Forty motors a year, on the joints of an indoor walking frame, each need a lid over the sensor board in their outer end, against dust, splashes and knocks from furniture. The motor's end is a flat ring, 88 mm outside around an opening of up to 66 mm, with four M3 clearance holes on a 79 mm circle through which screws with 5.7 mm heads pass into the motor; the board's face lies 3.5 mm below the ring, and the lid comes off whenever the sensor is serviced. A slot 12 mm wide and up to 4 mm deep runs out through the ring's lower side for the sensor's lead, which silicone holds there. No other screws hold this end to the motor: a spring behind a bearing presses it outward with about 90 N, and in the twenty knee motors it carries the brake that locks the knee when the power is off. The frame's width counts, so little may be added outside the ring.

A flat disc is enough, because the board already lies 3.5 mm below the ring. It is laser-cut from 1 mm 5052 sheet, with no bend and no tool, and adds only 1 mm to the frame's width besides the screw heads. It does not close the mouth of the lead's slot, so the silicone must fill the slot all round the lead.

The disc is 87 mm across, so its edge stays 0.5 mm inside the ring's flat and does not catch on clothes. The four 3.4 mm holes on 79 mm leave 2.3 mm of metal to the edge, and the screw heads lie wholly on the disc.

The screws that hold the motor's end also hold the lid, so no second set of threads is needed. The price is that this end must be kept in place while the lid is off. With the screws out, the spring lifts it by up to 0.5 mm, and a knee's brake no longer holds the knee. So the lid comes off only when nobody wears the frame and the leg is laid down or propped, and the four screws go back before anyone puts weight on it.

CAD program (build123d, mm):

```python
"""Encoder cap."""

import math
from build123d import *

CLEAR = {2: 2.4, 3: 3.4, 4: 4.5, 5: 5.5, 6: 6.6}  # ISO 273


def sin(degrees):
    return math.sin(math.radians(degrees))


def cos(degrees):
    return math.cos(math.radians(degrees))


def polar(radius, degrees):
    return radius * cos(degrees), radius * sin(degrees)


def bolt_circle(diameter, count, first=0.0):
    return [polar(diameter / 2, first + 360 * k / count) for k in range(count)]


MOTOR_D = 90
CAP_T = 1
COVER_SCREWS = bolt_circle(79, 4, 45)


def encoder_cap_blank():
    with BuildSketch() as blank:
        Circle(MOTOR_D / 2 - 1.5)
        with Locations(COVER_SCREWS):
            Circle(CLEAR[3] / 2, mode=Mode.SUBTRACT)
    return blank.sketch


blank = encoder_cap_blank()
thickness = CAP_T

with BuildPart() as part:
    extrude(blank, thickness, dir=(0, 0, 1))

result = part.part
```
